A servo in a drone's wing or tail hangs on a removable cover, and the cover needs something firm to screw into behind a skin only 0.8 thick. Measured from the servo's shaft, x along the span and y aft, the skin's opening runs from x −15.4 to 39.4 and y −11.4 to 27.4. The cover is 1 thick. Its four screws, 2.2 × 9.5 self-tapping, stand at x −11 and 35, y −6 and 22. The servo fills x 0 to 30 and y −7 to 23, and its arm, 2.5 thick, turns from x −4.5. The pushrod pulls with up to 44 N, 11 below the cover's inner face. The cover comes off for service many times. With four servos an aircraft, 600 are needed a year.

The pushrod's 44 N at 11 mm tips the cover by 480 N mm. Over the 28 mm between the screw rows that is 17 N, or under 9 N a screw. The threads must survive repeated use, so I make the frame 5 mm thick, more than twice the screw's diameter. Phenolic laminate takes a cut thread and bonds well to the skin.

The outline is 70 × 42.5 mm. It overlaps the skin by 7.6 mm at both ends, where most of the bond lies, and by 1.1 and 2.6 mm at the front and rear, where the overlap mainly closes the edge.

The inner opening is 37 × 32 mm. It clears the servo by 1 mm, and the arm by 1.5 mm at its outer face. The screws stand 4 to 5 mm from that opening, so the material does not split.

The shape is routed with a 2 mm cutter, which suits the 1 mm corners of the inner opening. A laser would char the phenolic and give off phenol and formaldehyde. The 1.8 mm pilot holes are drilled in a jig, which keeps them round and straight through 5 mm.

The part in CadQuery (millimetres):

```python
"""Servo frame. Bonded inside the lower skin; the cover's screws cut their thread in it."""

import cadquery as cq

SERVO = (30, 30, 10)
SERVO_NOSE = 7
SERVO_FRAME, SERVO_PILOT = 5, 1.8
SERVO_COVER = (-15, 39, -11, 27)
SERVO_COVER_SCREWS = ((-11, -6), (35, -6), (-11, 22), (35, 22))
ARM_X = -4.5


def window(left, right, low, high, radius):
    """A rectangle between these limits, with round corners."""
    return (
        cq.Sketch()
        .push([((left + right) / 2, (low + high) / 2)])
        .rect(right - left, high - low)
        .reset()
        .vertices()
        .fillet(radius)
    )


left, right, front, back = SERVO_COVER
frame = (
    cq.Workplane("XY")
    .placeSketch(window(left - 8, right + 8, front - 1.5, back + 3, 4))
    .extrude(SERVO_FRAME / 2, both=True)
)
opening = (
    cq.Workplane("XY")
    .placeSketch(window(ARM_X - 1.5, SERVO[0] + 1, -SERVO_NOSE - 1, SERVO[1] - SERVO_NOSE + 1, 1))
    .extrude(SERVO_FRAME, both=True)
)
pilots = (
    cq.Workplane("XY")
    .pushPoints(SERVO_COVER_SCREWS)
    .circle(SERVO_PILOT / 2)
    .extrude(SERVO_FRAME, both=True)
)

result = frame.cut(opening).cut(pilots)
```
